The crown of a toy robot's head opens for changing three AA cells. Heights are from the battery tray's rim, lengths from the head's upright axis. The opening is 48 mm wide and runs from 34 mm in front, with a 10.4 mm wide nose to 37.6 mm, to 40 mm behind, where its corners are rounded. The surrounding white shell is 1.8 mm thick and domed; its underside at the front edge is about 4 mm up. The tray's side walls stand 45 mm apart. An M2.5 × 10 screw with a plain neck enters a nut 34.8 mm behind the axis, and must seat 1.8 mm up. A nylon washer 5 mm across, pushed onto the neck under the lid, keeps the screw in the opened lid; a recess in the tray takes it. Only a tool may open the lid, a child may press on it with 50 N, and it should look like a helmet hatch. Volume is 200,000 a year.

One screw is quickest for the parent, so the front must hold itself: two 6 mm wide tongues reach 1.8 mm under the shell's edge, and the lid tilts in.

The skin continues the head's dome at 1.8 mm, in the same white ABS, with a 0.15 mm gap all round. A raised disc with a slanting groove and a latch-like lug at the nose give the hatch look; the lug is hollow, to avoid a sink mark.

The 50 N should not rest on the thin edge. Two cross ribs reach down to the tray's rim. A thumb can put all of it on one rib. With 50 N at the middle of 45 mm, a rib 0.9 mm thick and about 10 mm deep would see 38 MPa by itself, close to the yield of ABS at about 40 MPa. With a 10 mm strip of the skin as its flange it sees about 17 MPa, so the ribs must stay joined to the skin over their whole length.

The screw sits in a 5.6 mm well whose 1.8 mm floor stands on the tray, so tightening does not bend the dome. The lid is injection moulded.

The model, in FreeCAD:

```python
"""Battery lid. x runs to the robot's left, y backward and z up; the head's upright axis is x = y = 0, and the tray's rim is at z = 155.5."""

import math
import FreeCAD as App
import Part
from FreeCAD import Vector

WALL = 1.8
THIN = 1.3
DRAFT = 0.8
LEAN = math.tan(math.radians(DRAFT))
GAP = 0.15  # between covers
RUN = 0.2  # on the diameter of a running fit
HEAD = [(-47, 44.8, 102.4, 161.4, 16, 16), (-37, 44.8, 102.4, 161.6, 16, 16), (-27, 44.7, 102.4, 162.8, 15, 15), (-17, 44.4, 102.3, 165.4, 14, 12),
        (-7, 44, 102, 168.8, 12, 9), (3, 43.6, 102, 171.8, 10, 7), (13, 42.8, 102.5, 173.3, 8, 6), (23, 40.8, 104.5, 172.8, 6, 5),
        (32.6, 35.6, 108.5, 169.5, 4, 5), (40.8, 27.6, 115, 163, 2, 3), (47, 16.8, 124.5, 153, 0, 0), (49.7, 3, 136, 141, 0, 0)]
LID_W, LID_FRONT, LID_BACK, LID_CORNER, LID_NOSE = 24.0, -34.0, 40.0, 15.0, (5.2, -37.6)
LUG, LUG_Y, LUG_TOP = (8.0, 5.2), -34.3, 165.8
DISC_Y, DISC_R, DISC_RISE, DISC_GROOVE = 5.0, 16.2, 0.7, (22.0, 4.6, -45.0)
LID_SCREW_Y, TONGUE_X, TONGUE_Z, LID_RIBS = 34.8, 12.0, (158.2, 159.4), (-10.0, 13.0)
LID_SCREW = 2.5
LID_WELL = 5.6
TRAY_ROOM = (45.0, 56.5)
TRAY_TOP = 155.5
Y = Vector(0, 1, 0)
Z = Vector(0, 0, 1)


def sin(angle):
    return math.sin(math.radians(angle))


def cos(angle):
    return math.cos(math.radians(angle))


def peg(start, end, d, draft=DRAFT):
    """A round boss or core pin, d across at its start; it narrows toward its end, or widens if the draft is negative."""
    way = Vector(*end) - Vector(*start)
    if not draft:
        return Part.makeCylinder(d / 2, way.Length, Vector(*start), way)
    return Part.makeCone(d / 2, d / 2 - way.Length * math.tan(math.radians(draft)), way.Length, Vector(*start), way)


def hole(start, end, d):
    return peg(start, end, d, 0)


def block(x0, x1, y0, y1, z0, z1):
    return Part.makeBox(x1 - x0, y1 - y0, z1 - z0, Vector(x0, y0, z0))


def outline(plan, z, inset=0.0, radius=0.0):
    """A rectangle (x0, x1, y0, y1) at height z, moved in by inset, with round corners."""
    x0, x1, y0, y1 = plan
    x0, x1, y0, y1 = x0 + inset + radius, x1 - inset - radius, y0 + inset + radius, y1 - inset - radius
    corners = [Vector(x1, y1, z), Vector(x0, y1, z), Vector(x0, y0, z), Vector(x1, y0, z)]
    if not radius:
        return Part.makePolygon(corners + corners[:1])
    edges = []
    for k, corner in enumerate(corners):
        angle = 90 * (k + 1)
        out = Vector(cos(angle), sin(angle), 0) * radius
        edges.append(Part.makeCircle(radius, corner, Z, angle - 90, angle))
        edges.append(Part.LineSegment(corner + out, corners[(k + 1) % 4] + out).toShape())
    return Part.Wire(edges)


def prism(plan, start, end, draft=DRAFT, inset=0.0, radius=0.0):
    """The rectangle drawn upward; it narrows from start to end, or widens if the draft is negative."""
    shrink = abs(end - start) * math.tan(math.radians(draft))
    return Part.makeLoft([outline(plan, start, inset, radius), outline(plan, end, inset + shrink, radius)], True, True)


def even_spline(points):
    curve = Part.BSplineCurve()
    curve.interpolate(Points=points, Parameters=[float(i) for i in range(len(points))])
    return curve.toShape()


def head_point(row, angle, past=1.5):
    """A point of the head's section: flats above and below, and quarter ellipses to the widest line."""
    y, width, bottom, top, flat_below, flat_above = row
    flat, half = ((flat_above if angle < 90 else flat_below) + past) / (width + past), (top - bottom) / 2
    across, up = sin(angle), cos(angle)
    if across <= flat * abs(up):
        reach = 1 / abs(up)
    else:
        a, b, c = across**2 + (up * (1 - flat)) ** 2, -2 * across * flat, 2 * flat - 1
        reach = (-b + math.sqrt(b * b - 4 * a * c)) / (2 * a)
    x = (width + past) * reach * across - past
    return Vector(x, y, bottom + half + reach * up * (half - (1.8 * LEAN * x + 0.2 * (1 - math.cos(min(x / 6, math.pi)))) * abs(up)))


def head(inset):
    """The left half of the head, a little past the middle plane; inset moves its skin inward."""
    grid = [[head_point(row, 180 * k / 16) for k in range(17)] for row in HEAD]
    sections = []
    for i, points in enumerate(grid):
        normals = [Z, *[(b - a).cross(Y).normalize() for a, b in zip(points, points[2:])], Z * -1]
        slopes = [(b - a).dot(n) / (b.y - a.y) for a, b, n in zip(grid[max(i - 1, 0)], grid[min(i + 1, len(grid) - 1)], normals)]
        mean = sum(slopes) / len(slopes)
        along = inset * mean / math.hypot(1, mean)
        moved = [p + Y * along - n * (inset * math.hypot(1, s) - s * along) for p, n, s in zip(points, normals, slopes)]
        sections.append(Part.Wire([even_spline(moved), Part.LineSegment(moved[-1], moved[0]).toShape()]))
    return Part.makeLoft(sections, True, False, False, 8)


def both_sides(shape):
    """The upper part of a left half, cut at the middle plane and joined to its mirror image."""
    half = shape.common(block(0, 60, -60, 60, 150, 185))
    return half.fuse(half.mirror(Vector(0, 0, 0), Vector(1, 0, 0)))


def lid_outline(inset):
    """The left half of the lid's plan, a little past the middle plane."""
    nose, tip = LID_NOSE
    side, back, corner = LID_W - inset, LID_BACK - inset, LID_CORNER - inset
    front = [(side, back - corner - 0.4), (side, LID_FRONT + inset + 1.5), (side - 1.2, LID_FRONT + inset + 0.3),
             (nose + 0.5 - inset, LID_FRONT + inset), (nose - inset, tip + inset + 0.1), (-1, tip + inset), (-1, back), (side - corner, back - 0.25)]
    front = [Vector(x, y, 0) for x, y in front]
    middle = Vector(side - corner * (1 - cos(45)), back - corner * (1 - sin(45)) - 0.3, 0)
    arc = Part.Arc(front[-1], middle, front[0]).toShape()
    return Part.Face(Part.Wire(Part.makePolygon(front).Edges + [arc]))


def lid_prism(inset):
    return lid_outline(inset).translated(Vector(0, 0, TRAY_TOP - 0.5)).extrude(Z * 25)


def lid_well(grow=0.0):
    return peg((0, LID_SCREW_Y, TRAY_TOP + WALL - grow), (0, LID_SCREW_Y, 180), LID_WELL + 1.5 * grow, -DRAFT)


def lid_tongue(x):
    return block(x - 3, x + 3, LID_FRONT - 1.8, LID_FRONT + 2.2, *TONGUE_Z)


def lug_plan():
    return (-LUG[0] / 2, LUG[0] / 2, LUG_Y - LUG[1] / 2, LUG_Y + LUG[1] / 2)


def lug_room():
    return prism(lug_plan(), 158, LUG_TOP - WALL, 2, inset=THIN)


def disc_groove():
    """The slanting groove across the lid's disc."""
    length, width, angle = DISC_GROOVE
    slot = prism((-length / 2, length / 2, -width / 2, width / 2), 168, 178, -DRAFT, radius=width / 2 - 0.1)
    slot = slot.rotated(Vector(0, 0, 0), Z, angle).translated(Vector(0, DISC_Y, 0))
    return slot.cut(both_sides(head(0.3)))


lid = both_sides(lid_prism(GAP).common(head(0)))
disc = hole((0, DISC_Y, 165), (0, DISC_Y, 180), 2 * DISC_R)
lid = lid.fuse(disc.common(both_sides(head(-DISC_RISE))))

rib_end = TRAY_ROOM[0] / 2 + 1.4
ribs = [prism((-rib_end, rib_end, y - 0.45, y + 0.45), TRAY_TOP, 176, -0.6) for y in LID_RIBS]
ribs.append(lid_well(WALL))
for x in (TONGUE_X, -TONGUE_X):
    ribs.append(prism((x - 2.9, x + 2.9, LID_FRONT - 1, LID_FRONT + 2.1), sum(TONGUE_Z) / 2, 170, -DRAFT))
lid = lid.cut(both_sides(head(WALL)).cut(ribs))
lid = lid.fuse([lid_tongue(TONGUE_X), lid_tongue(-TONGUE_X)])

lug = prism(lug_plan(), 160.9, LUG_TOP, 2, radius=0.9)
lug = lug.makeFillet(0.6, [e for e in lug.Edges if abs(e.CenterOfMass.z - LUG_TOP) < 0.01])
lid = lid.fuse(lug)
lid = lid.cut(lug_room())
lid = lid.cut(disc_groove())
lid = lid.cut(lid_well())
lid = lid.cut(hole((0, LID_SCREW_Y, 150), (0, LID_SCREW_Y, 160), LID_SCREW + RUN))

result = lid.removeSplitter()
Part.show(result)
```
